Under each side of a low vehicle a pan must keep fingers and dirt out of the chains, four pans a year. Heights are from the floor, lengths from the middle axle. The side plate is 8 mm thick and ends 260 mm each way. Its lower edge is at 53 mm in the middle, 65.8 at 85 mm out and 50.8 at the ends, where its corners are rounded to 12 mm. It has M4 threads in both end faces at 76 mm and in its outer face at 63 mm, at the middle. An upright wall stands 73.5 mm inboard of that outer face. The chains' lowest points are 55.3 mm high in the middle, 70.5 at 85 mm out and 61 at 225 mm. A 50 mm pipe must pass underneath between 102 and 133 mm out. The pan has to come off with the vehicle on its wheels, and the chains should be visible.

Clear PET sheet, 1.5 mm thick, lets the user see chain wear. It is laser-cut and bent hot, which needs no tool for four pieces a year.

The pan follows the plate's edge: upper face at 51.5 mm in the middle, 65.5 at the crests and 50.5 at the ends. That leaves 3.8 mm under the middle chain, about 5 mm under the others at the crests and about 10 mm over the pipe. At the crests and close to the ends it lies only 0.3 mm below the plate, so a knock from below soon lands on metal. The plate's rounded corners leave an opening about 5 mm wide at each end: too narrow for a finger, but grit can get in there. So a plug of soft closed-cell foam, as wide as the plate is thick, must be glued into each end bend of the pan, where the plate's corner squeezes it; it comes off with the pan.

The ends turn up to 89.5 mm and take a screw each. To come off, the pan drops 40 mm, still 9 mm above the floor, and slides out lengthwise; taller ends would use up that room. A 24 mm wide tab, bent up in the middle and freed by a notch, takes a third screw so that the long belly doesn't sag.

CAD program (CadQuery, mm):

```python
"""Chain guard. z = 0 is the floor, x = 0 the middle axle and y = 0 the vehicle's middle; the side plate's outer face lies at y = 138."""

import cadquery as cq

PROFILE = 20
CLEAR = {3: 3.4, 4: 4.5, 5: 5.5, 6: 6.6}
INNER_Y = 120
TOOTH_W = 5.3
MIDDLE_TEETH, END_TEETH = 16, 13  # as the wheels' diameters, 210 : 170, within 0.4%, so all rims run at one speed; small, so that the lower runs pass high over a pipe; 960 N at the rated torque, a ninth of the breaking load
DRIVEN_TEETH, MOTOR_TEETH = 30, 17  # the chain pulls on the gearhead's shaft with 530 N, and 690 N at the peak
SPROCKET_HUB = {END_TEETH: (28, 25), MIDDLE_TEETH: (37, 23.5), MOTOR_TEETH: (40, 28), DRIVEN_TEETH: (60, 30)}  # stock hub diameter and whole length; the middle one has two rims
SIDE_T = 8
SIDE_IN = INNER_Y + PROFILE / 2
SIDE_OUT = SIDE_IN + SIDE_T
SIDE_L = 520
MOTOR_PLATE_T = 6
MOTOR_SHOULDER = 6
SHEET_T = 1.5  # deck, shelf, guard and battery box; the inside bend radius is one thickness
SPROCKET_SPACER_L = 10
ROW_SPACER_L = 17
FRONT_ROW = SIDE_IN - SPROCKET_SPACER_L - TOOTH_W / 2
REAR_ROW = FRONT_ROW - SPROCKET_HUB[MIDDLE_TEETH][1] + TOOTH_W
MOTOR_ROW = REAR_ROW - ROW_SPACER_L - TOOTH_W  # the motor chain clears the rear chain by 8.8, and the motor plate by 5.9
MOTOR_FACE = MOTOR_ROW - TOOTH_W / 2 - SPROCKET_SPACER_L - MOTOR_SHOULDER
GUARD_LINE = [(25, 51.5), (85, 65.5), (SIDE_L / 2, 50.5)]  # the pan's upper face: edge of the belly, crest, end
GUARD_IN, GUARD_OUT = MOTOR_FACE + MOTOR_PLATE_T + 0.3, SIDE_OUT + 2
GUARD_TOP = 89.5  # with the vehicle on its wheels, the pan drops clear of the side plate and slides out
GUARD_TAB_W, GUARD_TAB_TOP, GUARD_TAB_SCREW_Z = 24, 70, 63  # a tab holds the belly up
GUARD_SCREW_Z = (76, 102, 190)  # the pan's, then the wall's
RELIEF = 1


def mirrored(points):
    """A line's right half, completed to the left."""
    return [(-x, z) for x, z in reversed(points)] + points


GUARD_SCREW_Y = SIDE_IN + SIDE_T / 2
GUARD_FACE = [cq.Vector(*point) for point in mirrored([*GUARD_LINE, (SIDE_L / 2, GUARD_TOP)])]
GUARD_TURNS = [(b - a).cross(c - b).z for a, b, c in zip(GUARD_FACE, GUARD_FACE[1:], GUARD_FACE[2:])]  # upward is positive
GUARD_NOTCH = (GUARD_TAB_W + 4 * RELIEF, GUARD_OUT - SIDE_OUT + SHEET_T + RELIEF)  # frees the tab


def guard_pan():
    """The pan's upper face, and the lower one a thickness under it; the inside bend radius is one thickness."""
    runs = [(b - a).normalized() for a, b in zip(GUARD_FACE, GUARD_FACE[1:])]
    downs = [cq.Vector(run.y, -run.x, 0) for run in runs]
    under = [point + (u + v) * (SHEET_T / (1 + u.dot(v))) for point, u, v in zip(GUARD_FACE, downs[:1] + downs, downs + downs[-1:])]
    pan = (
        cq.Workplane("XZ", origin=(0, GUARD_OUT, 0))
        .polyline([(point.x, point.y) for point in GUARD_FACE + under[::-1]])
        .close()
        .extrude(GUARD_OUT - GUARD_IN)
    )
    middle = (GUARD_IN + GUARD_OUT) / 2
    for upper, lower, turn in zip(GUARD_FACE[1:], under[1:], GUARD_TURNS):
        for corner, radius in zip((upper, lower) if turn > 0 else (lower, upper), (SHEET_T, 2 * SHEET_T)):
            pan = pan.edges(cq.selectors.NearestToPointSelector((corner.x, middle, corner.y))).fillet(radius)
    return pan


belly = GUARD_LINE[0][1] - SHEET_T
tab_face = SIDE_OUT + SHEET_T

notch = cq.Workplane("XY", origin=(0, GUARD_OUT, belly)).box(
    GUARD_NOTCH[0], 2 * GUARD_NOTCH[1], SHEET_T, centered=(True, True, False)
)
tab = (
    cq.Workplane("YZ")
    .moveTo(GUARD_IN, belly)
    .lineTo(tab_face - 2 * SHEET_T, belly)
    .tangentArcPoint((2 * SHEET_T, 2 * SHEET_T))
    .lineTo(tab_face, GUARD_TAB_TOP)
    .lineTo(SIDE_OUT, GUARD_TAB_TOP)
    .lineTo(SIDE_OUT, belly + 2 * SHEET_T)
    .tangentArcPoint((-SHEET_T, -SHEET_T))
    .lineTo(GUARD_IN, belly + SHEET_T)
    .close()
    .extrude(GUARD_TAB_W / 2, both=True)
)
end_holes = (
    cq.Workplane("YZ", origin=(0, GUARD_SCREW_Y, GUARD_SCREW_Z[0]))
    .circle(CLEAR[4] / 2)
    .extrude(SIDE_L / 2 + SHEET_T, both=True)
)
tab_hole = (
    cq.Workplane("XZ", origin=(0, tab_face, GUARD_TAB_SCREW_Z))
    .circle(CLEAR[4] / 2)
    .extrude(SHEET_T)
)

result = guard_pan().cut(notch).union(tab).cut(end_holes).cut(tab_hole)
```
